Please design the small piece that goes between a clamping screw and the end of a sealing band in an air cylinder.

The band is soft plastic with three steel cords, which together span 2.9 mm across its middle. It lies on a flat metal floor. On its upper side is a groove 3.8 mm wide between two ribs, and your piece presses on the bottom of that groove. The groove lies flat for 4 mm either way along the band from the screw's axis. There is 2.9 mm of height from the groove's bottom to the block above.

The screw is an M3 with a 2 mm dog point, 1.75 mm long, and presses with 200 N. The piece must stay under it, spread the force over all three cords and not cut the band. It is slid in along the groove from the band's end, under the block, during assembly and again whenever the band is replaced. Dry indoor air, -20 to 80 °C. We need 2,400 a year.

The bare screw point would put 200 N on 3.1 mm², or 64 MPa, into soft plastic. A plate of 7 × 3.4 mm brings that down to about 8.5 MPa and covers all three cords. It leaves 0.2 mm to each rib and 0.5 mm at each end of the flat length.

I laser-cut it from 1.5 mm DC01 steel, which needs no tool of its own. A shallow seat, 2.2 mm wide and 0.3 mm deep plus the drill's point, takes the dog point and keeps the pad from creeping along the band. About 0.5 mm of steel remains under the drill point. The corners are rounded to 0.5 mm, and tumbling takes the burrs off the edges so that they can't cut the band. Blackening is enough protection indoors.

The part in FreeCAD (millimetres):

```python
"""Band pad."""

import math

import FreeCAD as App
import Part
from FreeCAD import Vector

DRILL_POINT = 118
EDGE_R = 0.5
PAD_L = 7
PAD_W = 3.4
PAD_T = 1.5
PAD_SEAT_D = 2.2
PAD_SEAT_DEPTH = 0.3


def point_length(d):
    """Length of a twist drill's point."""
    return d / 2 / math.tan(math.radians(DRILL_POINT / 2))


def hole(at, along, d, depth):
    """The room that a drill leaves: full size to depth, with its point."""
    room = Part.makeCylinder(d / 2, depth, at, along)
    point = Part.makeCone(d / 2, 0, point_length(d), at + along * depth, along)
    return room.fuse(point)


# Spreads the band screw's 200 N over the band's cords; the dog point stands in its seat
pad = Part.makeBox(PAD_L, PAD_W, PAD_T, Vector(-PAD_L / 2, -PAD_W / 2, 0))
corners = [e for e in pad.Edges if e.BoundBox.ZLength > PAD_T / 2]
pad = pad.makeFillet(EDGE_R, corners)
pad = pad.cut(hole(Vector(0, 0, PAD_T), Vector(0, 0, -1), PAD_SEAT_D, PAD_SEAT_DEPTH))

result = pad
Part.show(result)
```
